This part is the floor and back wall of a small robot's rear half, 100 a year, used in mud and splashes; measure x rearward from the belly hinge's axis, y from the middle and z from the ground. The hinge takes four 3 mm rivets 13 from its axis at y ±22 and ±66, and the side plates stand with inner faces at y ±95, lower edges falling from z 72 to 64 at x 146 and then rising at 45° to x 170, with M3 screws at (x, z) 70, 79; 98, 79; 159.8, 122; 159.8, 136, and two more at 12, 83 and 36, 112 that go on into a bulkhead. Against each plate's inner face sits a belly roller's nut, 6 mm thick, which needs x 31 to 48 and z 73 to 85 free, and the floor close under it to keep it from turning. The back face at x 170 takes a handle pulled with 190 N (M4, y ±55, z 127 and 143), two 6.35 mm antenna sockets (y ±66, z 156) and the cover's M3 screws (y ±82, z 169), while the floor takes a battery cradle (3 mm rivets, x 67 and 93, y ±52) and four M3 posts (x 28 and 96, y ±78).

Floor, sloping chin and back wall are one piece of 2 mm 5052, laser-cut and bent, so the wet side has no joint between them. The wall runs up to z 176, which leaves 7 mm of sheet above the cover screws' centres.

Three tabs on each side meet the side plates. Those at floor and wall have 4.2 mm holes for clinch nuts, so the plates screw on from outside. The tab by the hinge grows into a gusset that reaches both bulkhead screws. It has plain 3.4 mm holes, because those screws find their nuts in the bulkhead.

The tabs are bent first, then the back wall and the chin. Each tab has 2 mm reliefs at its ends so that the sheet doesn't tear where the bend stops. They leave five slots of 2 x 5 mm on each side, three in the floor and two in the back wall, which the side plates don't cover and which would let mud and splashes in. So all ten are filled from outside with non-sag polyurethane seam sealer, once the side plates are on and close the slots' ends. A plate that has to come off later is cut free, and its five slots are filled again. The handle's screws sit 40 mm in from the side plates, so the wall's flex under the 190 N pull is to be tested.

The model, in CadQuery:

```python
"""Rear pan. Here x runs forward from the hinge's axis, so the whole part lies at negative x; z is from the ground.
BATTERY_X and TRAY_POSTS are written with their minus sign; the other x are distances rearward, as in the brief, and get theirs where they are used."""

from math import cos, radians, sin, sqrt, tan
import cadquery as cq

SIDES = (-1, 1)  # right, left
PLATE = 2
CLEAR_M3 = 3.4
CLEAR_M4 = 4.5
RIVET_HOLE = 3.1
CLINCH_HOLE, STUD_HOLE = 4.2, 3  # self-clinching M3 nuts and standoffs; M3 studs
HALF = 97  # over the side plates
INSIDE = HALF - PLATE
BELLY_Z, BELLY_SLOPE = 72, 3
CHIN_X, WALL_X = 146, 170  # the floor turns up at 45 degrees into the end wall
REAR_WALL_TOP = 176
HINGE_SCREW, BRACE_SCREW = (12, 83), (36, 112)
FLOOR_SCREWS = [(70, 79), (98, 79)]
REAR_WALL_SCREWS = [(159.8, 122), (159.8, 136)]
KNUCKLE_R = 2.5
RIVET_X, RIVET_YS = 13, (-66, -22, 22, 66)
HOOD_REAR_SCREW = (82, 169)
HANDLE_LEG_Y = 55
HANDLE_SCREW_ZS = (127, 143)
ANTENNA_Y, ANTENNA_Z, SMA_HOLE = 66, 156, 6.5  # SMA bulkhead jacks, 1/4-36
BATTERY_X = -80
PAD_Y = 52
BATTERY_RIVETS = [(BATTERY_X + x, side * PAD_Y) for x in (-13, 13) for side in SIDES]
TRAY_POSTS = [(x, y) for x in (-96, -28) for y in (-78, 78)]


def belly(x):
    return BELLY_Z - x * tan(radians(BELLY_SLOPE))


CHIN_TOP = belly(CHIN_X) + WALL_X - CHIN_X

slope = radians(BELLY_SLOPE)
# The underside of the floor, the outside of the end wall and the outside of the left tabs; all face into the sheet
floor = cq.Workplane(cq.Plane((0, 0, BELLY_Z), (cos(slope), 0, sin(slope)), (-sin(slope), 0, cos(slope))))
wall = cq.Workplane("YZ", origin=(-WALL_X, 0, 0))
flank = cq.Workplane("XZ", origin=(0, INSIDE, 0))


def holes(face, points, diameter):
    """Cutters through the sheet behind a face."""
    return face.pushPoints(points).circle(diameter / 2).extrude(PLATE)


def add_tab(body, corners):
    """Adds a tab for the left side plate, bent up from the edge between its first two corners, with a relief at either end."""
    t = PLATE
    (x0, z0), (x1, z1) = corners[:2]
    way = cq.Vector(x0 - x1, 0, z1 - z0)
    length = way.Length
    # Across the bend: x runs out of the tab, y out of the floor or wall
    edge = cq.Workplane(cq.Plane((-x0, INSIDE, z0), (0, 1, 0), way))

    body = body.union(flank.polyline([(-x, z) for x, z in corners]).close().extrude(t))

    # The reliefs slot floor and wall: fill them with polyurethane seam sealer once the side plates are on
    slot = [
        (-2 * t, -2 * t),
        (-2.5 * t, -2 * t),
        (-2.5 * t, 0.2 * t),
        (0.2 * t, 0.2 * t),
        (0.2 * t, -2.5 * t),
        (-2 * t, -2.5 * t),
    ]
    for start in (-t, length):
        body = body.cut(edge.workplane(offset=start).polyline(slot).close().extrude(t))

    # The sharp edge gives way to a bend of inside radius t
    body = body.cut(edge.moveTo(-2 * t, -2 * t).rect(2.2 * t, 2.2 * t, centered=False).extrude(length))
    outer_mid = -2 * t + 2 * t * sqrt(0.5)
    inner_mid = -2 * t + t * sqrt(0.5)
    bend = (
        edge.moveTo(-2 * t, 0)
        .threePointArc((outer_mid, outer_mid), (0, -2 * t))
        .lineTo(-t, -2 * t)
        .threePointArc((inner_mid, inner_mid), (-2 * t, -t))
        .close()
        .extrude(length)
    )
    return body.union(bend)


# Floor, chin and end wall in one sheet: the left half
tab_x, (brace_x, brace_z) = KNUCKLE_R + 0.7, BRACE_SCREW
floor_rise, chin_rise = PLATE / cos(slope), PLATE * sqrt(2)  # the sheet's thickness, measured upright
inner_x = CHIN_X + (floor_rise - chin_rise) / (1 + tan(slope))
chin_outer = (-CHIN_X, belly(CHIN_X))
wall_outer = (-WALL_X, CHIN_TOP)
chin_inner = (-inner_x, belly(inner_x) + floor_rise)
wall_inner = (-WALL_X + PLATE, CHIN_TOP - PLATE + chin_rise)


def corner(point):
    """Selects the sheet's edge across y at a corner of the section."""
    return cq.selectors.NearestToPointSelector((point[0], INSIDE / 2, point[1]))


pan = (
    cq.Workplane("XZ")
    .polyline(
        [
            (-tab_x, belly(tab_x)),
            chin_outer,
            wall_outer,
            (-WALL_X, REAR_WALL_TOP),
            (-WALL_X + PLATE, REAR_WALL_TOP),
            wall_inner,
            chin_inner,
            (-tab_x - PLATE * sin(slope), belly(tab_x) + PLATE * cos(slope)),
        ]
    )
    .close()
    .extrude(-INSIDE)
)
pan = pan.edges(corner(chin_outer) + corner(wall_outer)).fillet(2 * PLATE)
pan = pan.edges(corner(chin_inner) + corner(wall_inner)).fillet(PLATE)


# Tabs for the side plates
def tab_foot(x0, x1):
    return [(x0, belly(x0)), (x1, belly(x1))]


gusset = [
    (27, 92),
    (brace_x + 6, brace_z - 8),
    (brace_x + 6, brace_z + 7),
    (brace_x - 7, brace_z + 7),
    (tab_x + 1.5, HINGE_SCREW[1] + 6),
]
hinge_tab = [*tab_foot(tab_x + 0.5, 27), *gusset]

low_x, high_x = FLOOR_SCREWS[0][0] - 9, FLOOR_SCREWS[1][0] + 8
floor_tab = [*tab_foot(low_x, high_x), (high_x, FLOOR_SCREWS[0][1] + 6), (low_x, FLOOR_SCREWS[0][1] + 6)]

low_z, high_z = REAR_WALL_SCREWS[0][1] - 5, REAR_WALL_SCREWS[-1][1] + 5
reach = REAR_WALL_SCREWS[0][0] - 4.8
wall_tab = [(WALL_X, low_z), (WALL_X, high_z), (reach, high_z), (reach, low_z)]

for tab in (hinge_tab, floor_tab, wall_tab):
    pan = add_tab(pan, tab)

pan = pan.cut(holes(flank, [(-x, z) for x, z in FLOOR_SCREWS + REAR_WALL_SCREWS], CLINCH_HOLE))
pan = pan.cut(holes(flank, [(-x, z) for x, z in (HINGE_SCREW, BRACE_SCREW)], CLEAR_M3))

pan = pan.mirror("XZ", union=True)

# Holes in the floor
pan = pan.cut(holes(floor, [(-RIVET_X, y) for y in RIVET_YS] + BATTERY_RIVETS, RIVET_HOLE))
pan = pan.cut(holes(floor, TRAY_POSTS, STUD_HOLE))

# Holes in the end wall
pan = pan.cut(holes(wall, [(side * HANDLE_LEG_Y, z) for z in HANDLE_SCREW_ZS for side in SIDES], CLEAR_M4))
pan = pan.cut(holes(wall, [(side * ANTENNA_Y, ANTENNA_Z) for side in SIDES], SMA_HOLE))
pan = pan.cut(holes(wall, [(side * HOOD_REAR_SCREW[0], HOOD_REAR_SCREW[1]) for side in SIDES], CLINCH_HOLE))

result = pan
```
